At the elbow of a palletizing arm, a rocker passes the level from the rear link on to the upper rod. Origin on the elbow's axis, in the forearm's mid-plane; x forward, y up, z along the axis.

It turns on a fixed axle with two 50 x 90 mm taper roller bearings, centred at z = 275. The axle's flange, 150 mm across, ends at z = 201. The lower arm's head, 356 mm across, reaches z = 195.

Rod pin: (340, 260), z = 170. Link pin: (-440, 220), z = 240. Each has two 35 x 72 mm taper roller bearings and a fork with a 78 mm gap.

It also ends the forearm's way down. At 111° below horizontal, a pad on the forearm's tail must land flat on it. The pad is 100 x 40 mm, centred 270 mm from the axis at z = 76; its face lies in a plane 105 mm from the axis. The elbow drive can press it with 45 kN, and load the link's arm with 12,250 N m. 300 a year.

Three eyes in three planes and a stop face far to one side make a shape that only a casting gives in one piece. Ductile iron takes the blow of the stop.

The stop decides the hub. It presses 199 mm away from the hub's middle, so 45 kN tilts the rocker with 9.0 kN m. The hub is therefore 140 mm wide, with the backs of its bearings 116 mm apart.

The rear arm has a slim part about 68 mm high and 45 mm thick. With 12,250 N m at the hub, bending and the link's force along the arm add up to roughly 190 MPa at the worst corner; ductile iron yields at 250 MPa or more.

The front arm steps down from z = 201 at the hub to 152 at the rod's eye, once it is past the lower arm's head. A lug 46 mm thick reaches past that head to z = 60, and so meets all but 4 mm of the pad's width.

The link eyes are 70 mm wide, 4 mm clear of each fork's ears. Round reliefs let forks and axle flange pass. All three eyes are bored in one set-up, since their distances keep the tool level.

The model, in build123d:

```python
"""Rocker."""

import math
from bisect import bisect
from functools import cache
from typing import NamedTuple
from build123d import *

LINK_BACK, LINK_UP = 440, 220  # short side of the lower parallelogram
HORN_OUT, HORN_UP = 340, 260  # short side of the upper parallelogram
LINK_Y, ROD_Y = 240, 170  # their planes, behind the forearm's
FOREARM_LOWEST = 110
TO_PAD = 1
DRAFT, STOCK = 1.5, 4  # on castings
SLOPE = math.tan(math.radians(DRAFT))
LEAD_IN = 1  # chamfer at the mouth of a seat
RIM_BREAK, RIM_PAST, RIM_RUN_OUT = 1, 0.8, 8  # chamfer round a faced boss; how far it runs past the cast flank, which scatters; radius on which it ends before a lug
PRESS = 0.06
PITCH = {3: 0.5, 4: 0.7, 5: 0.8, 6: 1, 8: 1.25, 10: 1.5, 12: 1.75, 16: 2, 20: 2.5}
CORE = {3: 2.5, 4: 3.3, 5: 4.2, 6: 5, 8: 6.8, 10: 8.5, 12: 10.2, 16: 14, 20: 17.5}
CLEAR = {3: 3.4, 4: 4.5, 5: 5.5, 6: 6.6, 8: 9, 10: 11, 12: 13.5, 16: 17.5, 20: 22}
COUNTERBORE = {5: 10, 6: 11, 8: 15, 10: 18, 12: 20, 16: 26, 20: 40}
GAUGE_D = 6


def polar(r, angle, about=(0, 0)):
    return (about[0] + r * math.cos(math.radians(angle)), about[1] + r * math.sin(math.radians(angle)))


def ring(d, count, start=0, about=(0, 0)):
    return [polar(d / 2, start + 360 * k / count, about) for k in range(count)]


def corners(u, v, about=(0, 0)):
    return [(about[0] + a * u, about[1] + b * v) for a, b in ((-1, -1), (1, -1), (1, 1), (-1, 1))]


def oblong(u0, u1, v0, v1):
    return [(u0, v0), (u1, v0), (u1, v1), (u0, v1)]


def turned(points, at=(0, 0)):
    """The solid that the half section (r, z) sweeps about an upright axis."""
    half = Face(Wire.make_polygon([(at[0] + r, at[1], z) for r, z in points]))
    return Solid.revolve(half, 360, Axis((*at, 0), (0, 0, 1)))


def drum(d, z0, z1, parting, edge=5, at=(0, 0)):
    """A round boss or pocket with draft, d across where it is nearest to the parting."""
    wide = min(max(parting, z0), z1)
    levels = sorted({z0, wide, z1})
    rim = [(at[0] + d / 2 - SLOPE * abs(z - wide), at[1], z) for z in levels]
    half = Face(Wire.make_polygon([(*at, z0), *rim, (*at, z1)]))
    ends = [v for v in half.vertices() if v.X > at[0] + 1 and abs(v.Z - wide) > 1e-6]
    return Solid.revolve(half.fillet_2d(edge, ends) if edge else half, 360, Axis((*at, 0), (0, 0, 1)))


def cored_hole(d, z0, z1, parting, at=(0, 0)):
    """A cast hole that narrows from both ends to d at the parting."""
    return turned([(0, z0), *[(d / 2 + SLOPE * abs(z - parting), z) for z in (z0, parting, z1)], (0, z1)], at)


def outline(points, corner=0, plane=Plane.XY):
    """A polygon with round corners. A point (u, v, r) is a circle that the outline wraps on its way anticlockwise; a negative r is a hollow."""
    spots = [(Vector(*p[:2]), p[2] if len(p) > 2 else 0) for p in points]
    lines = []
    for (a, ra), (b, rb) in zip(spots, spots[1:] + spots[:1]):
        way = (b - a).normalized().rotate(Axis.Z, math.degrees(math.asin((ra - rb) / (b - a).length)))
        right = Vector(way.Y, -way.X)
        lines.append([a + right * ra, b + right * rb, way])
    arcs = []
    for (_, r), before, after in zip(spots, lines[-1:] + lines, lines):
        if not r and corner:
            trim = corner * math.tan(math.radians(before[2].get_angle(after[2])) / 2)
            before[1], after[0] = before[1] - before[2] * trim, after[0] + after[2] * trim
        arcs.append([Edge.make_tangent_arc(before[1], before[2], after[0])] if r or corner else [])
    face = Face(Wire([edge for arc, (a, b, _) in zip(arcs, lines) for edge in (*arc, Edge.make_line(a, b))]))
    return plane * (face if face.normal_at().Z > 0 else -face)


def block(points, corner, z0, z1, parting, edge=5):
    """A prism with draft and round edges, on the outline where it is nearest to the parting."""
    wide = min(max(parting, z0), z1)
    face, halves = outline(points, corner, Plane.XY.offset(wide)), []
    for z in (z0, z1):
        if z != wide:
            half = Solid.extrude(face, (0, 0, z - wide))
            half = half.draft(half.faces().sort_by(Axis.Z)[1:-1], Plane((0, 0, wide), z_dir=(0, 0, z - wide)), DRAFT)
            end = half.faces().sort_by(Axis.Z)[-1 if z > wide else 0]
            halves.append(half.fillet(edge, end.edges()) if edge else half)
    return halves[0].fuse(*halves[1:]) if halves[1:] else halves[0]


def between(rows, x):
    """The row at x, on curves that pass through the rows and never overshoot them."""
    k = min(max(bisect([r[0] for r in rows], x) - 1, 0), len(rows) - 2)
    rates = [[(v - u) / (b[0] - a[0]) for u, v in zip(a, b)] for a, b in zip(rows, rows[1:])]
    slopes = [rates[0], *([2 * p * q / (p + q) if p * q > 0 else 0 for p, q in zip(a, b)] for a, b in zip(rates, rates[1:])), rates[-1]]
    h = rows[k + 1][0] - rows[k][0]
    t = (x - rows[k][0]) / h
    return [(1 + 2 * t) * (1 - t) ** 2 * a + t * (1 - t) ** 2 * h * p + t * t * (3 - 2 * t) * b + t * t * (t - 1) * h * q
            for a, b, p, q in zip(rows[k], rows[k + 1], slopes[k], slopes[k + 1])]


def section(x, y0, y1, z0, z1, parting, radius):
    """A box section with round corners, whose flanks lean in from the parting."""
    def corner(y, z, side):
        way = 1 if z > parting else -1
        centre = Vector(x, y - side * (SLOPE * (abs(z - parting) - radius) + radius * math.hypot(1, SLOPE)), z - way * radius)
        return [centre + Vector(0, side * math.cos(a), way * math.sin(a)) * radius for a in map(math.radians, (DRAFT, 45, 90))]

    arcs = [corner(y1, z1, 1), corner(y0, z1, -1)[::-1], corner(y0, z0, -1), corner(y1, z0, 1)[::-1]]
    a, b = Vector(x, y1, parting), Vector(x, y0, parting)
    arc, line = Edge.make_three_point_arc, Edge.make_line
    return Wire([line(a, arcs[0][0]), arc(*arcs[0]), line(arcs[0][2], arcs[1][0]), arc(*arcs[1]), line(arcs[1][2], b),
                 line(b, arcs[2][0]), arc(*arcs[2]), line(arcs[2][2], arcs[3][0]), arc(*arcs[3]), line(arcs[3][2], a)])


def beam(rows, parting, radius, wall=0, span=None, count=16):
    """A smooth box beam along x through rows (x, y0, y1, z0, z1); with wall, the room inside it over span."""
    x0, x1 = span or (rows[0][0], rows[-1][0])
    cuts = [between(rows, x0 + (x1 - x0) * k / (count - 1)) for k in range(count)]
    return Solid.make_loft([section(x, y0 + wall, y1 - wall, z0 + wall, z1 - wall, parting, radius) for x, y0, y1, z0, z1 in cuts])


class Side(NamedTuple):
    """A face that looks along out, at level on that axis. Places on it are (x, y), (x, z) or (y, z)."""
    out: str
    level: float

    def point(self, at, depth=0):
        p = list(at)
        p.insert("XYZ".index(self.out[1]), self.level - depth * (1 if self.out[0] == "+" else -1))
        return Vector(*p)

    def place(self, at=(0, 0), depth=0):
        out = self.point((0, 0), -1) - self.point((0, 0))
        return Plane(self.point(at, depth), x_dir=(0, 1, 0) if self.out[1] == "X" else (1, 0, 0), z_dir=out).location


class Facing(NamedTuple):
    """A pad that is faced to its level: size is a diameter, or length and width; hole is what needs no cut in the middle."""
    name: str
    side: Side
    at: tuple
    size: object
    hole: float = 0
    stock: float = STOCK

    def solids(self):
        above = Plane(self.side.place(self.at))
        if isinstance(self.size, tuple):
            return [Solid.extrude(outline(corners(self.size[0] / 2, self.size[1] / 2), 10, above), above.z_dir * 2 * STOCK)]
        return [Solid.make_cylinder(self.size / 2, 2 * STOCK, above)]


class Seat(NamedTuple):
    """Bores in line: steps of (diameter, depth, diameter before the cut); the steps named in fits are H7, and the first of them has a lead-in."""
    name: str
    side: Side
    at: tuple
    steps: list
    fits: tuple = ()
    above: float = STOCK  # metal that may stand over the side
    lead: float = LEAD_IN

    def solids(self):
        points, top = [(0, self.above + 2)], 0
        for k, (d, depth, _) in enumerate(self.steps):
            lead = self.lead * (k in self.fits[:1])
            points += [(d / 2 + lead, self.above + 2)] * (k == 0) + [(d / 2 + lead, -top), (d / 2, -top - lead), (d / 2, -depth)]
            top = depth
        return [self.side.place(self.at) * turned(list(dict.fromkeys([*points, (0, -top)])))]


class Groove(NamedTuple):
    """A ring groove from the diameter inner to outer, between two depths: in a face for an O-ring, in a bore for a circlip."""
    name: str
    side: Side
    at: tuple
    inner: float
    outer: float
    top: float
    bottom: float

    def solids(self):
        return [self.side.place(self.at) * turned(oblong(self.inner / 2, self.outer / 2, -self.bottom, -self.top))]


class Pocket(NamedTuple):
    """A pocket with round corners, depth deep under the side."""
    name: str
    side: Side
    at: tuple
    size: tuple
    corner: float
    depth: float
    above: float = STOCK

    def solids(self):
        floor = outline(corners(self.size[0] / 2, self.size[1] / 2), self.corner, Plane.XY.offset(-self.depth))
        return [self.side.place(self.at) * Solid.extrude(floor, (0, 0, self.depth + self.above + 2))]


class Slot(NamedTuple):
    """A slot with round ends, as wide as its cutter, between two centres."""
    name: str
    side: Side
    ends: list
    width: float
    depth: float

    def solids(self):
        a, b = (self.side.point(at, self.depth) for at in self.ends)
        floor = Plane(a, x_dir=b - a, z_dir=Plane(self.side.place()).z_dir)
        return [Solid.extrude(outline([(0, 0, self.width / 2), ((b - a).length, 0, self.width / 2)], plane=floor), floor.z_dir * (self.depth + 2))]


class Rim(NamedTuple):
    """A chamfer round a face, on a polygon with round corners, or on a circle of that radius about one point."""
    name: str
    side: Side
    points: list
    radius: float
    rise: float = 0  # over this height, the boss's draft has narrowed the outline
    span: tuple = ()  # the angles between which a circle is free of lugs and arms
    width: float = RIM_BREAK

    def path(self):
        """The lines (two points) and arcs (three) along the foot of the chamfer."""
        grow, centre = RIM_PAST - SLOPE * self.rise, self.points[0]
        r = self.radius + grow
        if self.points[1:]:
            edges = outline(self.points, self.radius).outer_wire().offset_2d(grow).order_edges()
            flat = [[tuple(edge @ t)[:2] for t in ((0, 1) if edge.geom_type == GeomType.LINE else (0, 0.5, 1))] for edge in edges]
        elif self.span:
            first, last = ([polar(RIM_RUN_OUT, angle + 180 + way * turn, polar(r + RIM_RUN_OUT, angle, centre)) for turn in (0, 30, 60)] for angle, way in zip(self.span, (1, -1)))
            flat = [first[::-1], [first[0], polar(r, sum(self.span) / 2, centre), last[0]], last]
        else:
            flat = [[polar(r, angle, centre) for angle in (0, 180, 360)]]
        return [[self.side.point(at, self.width + RIM_PAST) for at in points] for points in flat]

    def solids(self):
        out, high = Plane(self.side.place()).z_dir, self.width + RIM_PAST + 1
        if not self.points[1:] and not self.span:
            r = self.radius + RIM_PAST - SLOPE * self.rise
            return [self.side.place(self.points[0]) * turned([(r, 1 - high), (r + high, 1), (r - high, 1)])]
        cuts = []
        for points in self.path():
            edge = Edge.make_three_point_arc(*points) if points[2:] else Edge.make_line(*points)
            start, way = points[0], edge % 0
            vee = Face(Wire.make_polygon([start, *[start + (out + way.cross(out) * hand) * high for hand in (-1, 1)]]))
            cuts.append(Solid.revolve(vee, math.degrees(edge.length / edge.radius), Axis(edge.arc_center, (start - edge.arc_center).cross(way))) if points[2:] else Solid.extrude(vee, points[1] - start))
        return cuts


class Holes(NamedTuple):
    """A pattern of drilled, tapped or reamed holes, with a counterbore (diameter, depth) if screws are sunk."""
    name: str
    side: Side
    at: list
    d: float
    depth: float
    kind: str = "drill"
    through: bool = False
    sunk: tuple = (0, 0)
    pitch: float = 0

    @property
    def core(self):
        return self.d if self.kind != "tap" else round(self.d - self.pitch, 1) if self.pitch != PITCH.get(self.d) else CORE[self.d]

    @property
    def drilled(self):
        return self.depth + (3 * self.pitch if self.kind == "tap" else 2 if self.kind == "ream" else 0) * (not self.through)

    def solids(self):
        r, (wide, sunk), end = self.d / 2, self.sunk, self.depth + self.through
        points = [(0, 2), (wide / 2, 2), (wide / 2, -sunk), (r, -sunk)] if wide else [(0, 2), (r, 2)]
        points += [(r, -end)] + [(self.core / 2, -end)] * (self.core < self.d and not self.through) + [(self.core / 2, -self.drilled)] * (self.drilled > end)
        one = turned([*points, (0, points[-1][1])])
        return [self.side.place(at) * one for at in self.at]

    def places(self, above=0):
        """Where the head of each screw bears."""
        return [self.side.place(at, self.sunk[1] - above) for at in self.at]


def tapped(name, side, at, m, depth, through=False, pitch=0):
    return Holes(name, side, at, m, depth, "tap", through, pitch=pitch or PITCH[m])


def passing(name, side, at, m, depth, sunk=0):
    return Holes(name, side, at, CLEAR[m], depth, through=True, sunk=(COUNTERBORE[m], sunk) if sunk else (0, 0))


def fixture(side, at, depth):
    return Holes("fixture holes", side, at, CLEAR[6], depth, through=True)  # a casting is screwed to the machine's plate through them


def long_port(side, at, d, length):
    """A thread for a nipple or plug, and the grease way that goes on from it."""
    return [tapped("grease port", side, [at], 8, 10, pitch=1), Holes("grease way", side, [at], d, length, through=True)]


def zero_hole(side, at, depth, through=False):
    return Holes("zero hole", side, [at], GAUGE_D, depth, "ream", through)


def machine(*features):
    """Cuts the features out of the piece that is being built."""
    for kind in (Facing, Pocket, Slot, Seat, Rim, Groove, Holes):
        if cuts := [solid for feature in features if isinstance(feature, kind) for solid in feature.solids()]:
            add(cuts, mode=Mode.SUBTRACT)


class Pivot(NamedTuple):
    """Two taper roller bearings back to back in an eye, on a flanged pin through a fork; one screw draws a sleeve tight on a shim that sets their preload."""
    bearing: str
    bore: float
    outside: float
    width: float
    cone_w: float
    cup_w: float
    roller: float
    land: float  # the seals run on it
    seal_w: float
    clip: tuple  # DIN 472 thickness, groove diameter, groove width
    eye_w: float
    eye_d: float
    flange: float  # of the pin
    flange_circle: float

    @property
    def cone(self):
        """From the eye's middle to the back of each inner ring."""
        return self.eye_w / 2 - self.seal_w - 2

    @property
    def gap(self):
        return self.eye_w + 2 * SIDE_GAP

    @property
    def over(self):
        return self.gap + 2 * EAR_T


SIDE_GAP = 4
EAR_T = 30
LINK_PIVOT = Pivot("30207", 35, 72, 18.25, 17, 15, 8.7, 50, 8, (2.5, 75, 2.65), 70, 104, 84, 66)
MAIN_PIVOT = Pivot("30210", 50, 90, 21.75, 20, 17, 9.4, 70, 10, (3, 93.5, 3.15), 80, 132, 106, 88)
ROCKER_PIVOT = MAIN_PIVOT._replace(eye_w=140)  # its bearings stand far apart, since the stop that ends the forearm's way down tilts the rocker


def eye_features(pivot, axis, at, middle):
    """Both faces of an eye, its bore and the two circlip grooves."""
    top, bottom = Side("+" + axis, middle + pivot.eye_w / 2), Side("-" + axis, middle - pivot.eye_w / 2)
    back, bore = pivot.eye_w / 2 - pivot.cone + pivot.width, pivot.outside - PRESS
    far = (bottom, back) if pivot == ROCKER_PIVOT else (top, pivot.eye_w - back - pivot.clip[2])
    grooves = [Groove("circlip groove", side, at, pivot.outside - 2, pivot.clip[1], depth, depth + pivot.clip[2]) for side, depth in ((top, back), far)]
    return [*[Facing("eye face", side, at, pivot.eye_d + 8, pivot.outside - 16) for side in (top, bottom)],
            Seat("bearing bore", top, at, [(bore, pivot.eye_w + 1, pivot.outside - 16)], (0,)), *grooves,
            Seat("lead-in", bottom, at, [(bore, 2, bore)], (0,))]


def boss_rims(d, width, axis, at, middle=0):
    """Both rims of an eye or a fork that is widest in its middle."""
    return [Rim("rim", Side(way + axis, middle + int(way + "1") * width / 2), [at], d / 2, width / 2) for way in "+-"]


def eye_port(pivot, out, at, level):
    """Grease goes in between the two circlips, passes the rollers and leaves under the seals' lips."""
    return long_port(Side(out, level), at, 4, (pivot.eye_d - pivot.outside) / 2 + 2)


PAD_M = 8
PAD_WEB = 10


class Pad(NamedTuple):
    length: float
    thick: float
    span: float  # of its two screws

    @property
    def bolts(self):
        return passing("pad screws", Side("+Z", self.thick), ring(self.span, 2), PAD_M, self.thick, sunk=self.thick - PAD_WEB)

    def threads(self, side, at):
        return tapped("pad screws", side, ring(self.span, 2, 0, at), PAD_M, 18)


ELBOW_PAD = Pad(100, 40, 60)
SHOULDER_ZERO_AT = (-146, 73)
RING_Z = (-104, 92)
TAIL_FACE, ELBOW_PAD_AT = Side("+Y", 65), (-270, 76)  # the tail also carries the pad that ends the forearm's way down
BACKING_TOP = RING_Z[1] + STOCK


def cored_eye(pivot, at, middle, parting):
    return cored_hole(pivot.outside - 14, middle - pivot.eye_w / 2 - 10, middle + pivot.eye_w / 2 + 10, parting, at)


ROCKER_PARTING, ROCKER_HUB = 207, 275
ROCKER_EYES = [((HORN_OUT, HORN_UP), ROD_Y), ((-LINK_BACK, LINK_UP), LINK_Y)]
ROCKER_FRONT = [(10, -58, 58, 201, 256), (100, -55, 62, 201, 256), (190, -48, 72, 200, 254), (250, -36, 80, 180, 244), (300, -22, 80, 160, 222), (360, -22, 58, 154, 212), (420, -22, 34, 152, 212)]
ROCKER_LUG_Z, ROCKER_LUG_T = 60, 46  # it reaches past the lower arm's head, and the pad on the forearm's tail lands flat on it
ROCKER_REAR = [(10, -58, 58, 201, 256), (200, -48, 48, 201, 246), (340, -41, 27, 201, 246), (480, -32, 32, 201, 256)]  # it arches over the root of the link's fork
ROCKER_FIXTURE = fixture(Side("+Z", 256), [(round(x * share), round(y * share)) for (x, y), _ in ROCKER_EYES for share in (0.26, 0.38, 0.5)], 84)
ROCKER_RELIEFS = [Seat("relief", Side(out, z), at, [(d, 0, 56)], above=above) for out, z, at, d, above in (  # the forks and the axle's flange pass over them
    ("+Z", ROD_Y + LINK_PIVOT.eye_w / 2, ROCKER_EYES[0][0], 250, 20), ("-Z", LINK_Y - LINK_PIVOT.eye_w / 2, ROCKER_EYES[1][0], 270, 10), ("-Z", ROCKER_HUB - ROCKER_PIVOT.eye_w / 2, (0, 0), 160, 10))]
ROCKER_PORTS = [eye_port(ROCKER_PIVOT, "-Y", (0, ROCKER_HUB), -ROCKER_PIVOT.eye_d / 2 - 1.5), *[eye_port(LINK_PIVOT, "+Y", (x, z), y + LINK_PIVOT.eye_d / 2 - 0.5) for (x, y), z in ROCKER_EYES]]
ROCKER_SIDE_HOLES = [holes for port in ROCKER_PORTS for holes in port]
ROCKER_HUB_D = ROCKER_PIVOT.eye_d + 6
ROCKER_RIMS = [rim._replace(rise=abs(rim.side.level - ROCKER_PARTING), span=span) for d, width, (at, z), spans in (  # on a relief, the chamfer ends before the arms
    (ROCKER_HUB_D, ROCKER_PIVOT.eye_w, ((0, 0), ROCKER_HUB), ((), (-142, -28))), (LINK_PIVOT.eye_d, LINK_PIVOT.eye_w, ROCKER_EYES[0], ((-104, 150), ())),
    (LINK_PIVOT.eye_d, LINK_PIVOT.eye_w, ROCKER_EYES[1], ((), (25, 282)))) for rim, span in zip(boss_rims(d, width, "Z", at, z), spans)]
ROCKER_FEATURES = [*ROCKER_RELIEFS, *ROCKER_RIMS, *ROCKER_SIDE_HOLES, zero_hole(Side("+Z", 250), SHOULDER_ZERO_AT, 50, True),
                   *eye_features(ROCKER_PIVOT, "Z", (0, 0), ROCKER_HUB), *[f for at, z in ROCKER_EYES for f in eye_features(LINK_PIVOT, "Z", at, z)], ROCKER_FIXTURE]


def rocker_lug():
    """It stands over the pad's face when the forearm has sunk just past its limit."""
    face, half = TAIL_FACE.level + ELBOW_PAD.thick - SLOPE * (ROCKER_PARTING - BACKING_TOP), ELBOW_PAD.length / 2 + 8
    lug = block(oblong(ELBOW_PAD_AT[0] - half, ELBOW_PAD_AT[0] + half, face, face + ROCKER_LUG_T), 6, ROCKER_LUG_Z, ROCKER_PARTING + 5, ROCKER_PARTING, 2)
    return Rot(0, 0, -FOREARM_LOWEST - TO_PAD) * lug


@cache
def rocker_casting():
    with BuildPart() as casting:
        add(drum(ROCKER_HUB_D, ROCKER_HUB - ROCKER_PIVOT.eye_w / 2 - STOCK, ROCKER_HUB + ROCKER_PIVOT.eye_w / 2 + STOCK, ROCKER_PARTING, 3))
        for (at, z), rows in zip(ROCKER_EYES, (ROCKER_FRONT, ROCKER_REAR)):
            with Locations(Rot(0, 0, math.degrees(math.atan2(at[1], at[0])))):
                add(beam(rows, ROCKER_PARTING, 4))
            add(drum(LINK_PIVOT.eye_d, z - LINK_PIVOT.eye_w / 2 - STOCK, z + LINK_PIVOT.eye_w / 2 + STOCK, ROCKER_PARTING, 0, at))
        add(rocker_lug())
        add([cored_eye(ROCKER_PIVOT, (0, 0), ROCKER_HUB, ROCKER_PARTING), *[cored_eye(LINK_PIVOT, at, z, ROCKER_PARTING) for at, z in ROCKER_EYES]], mode=Mode.SUBTRACT)
    return casting.part


with BuildPart() as rocker:
    add(rocker_casting())
    machine(*ROCKER_FEATURES)

result = rocker.part
```
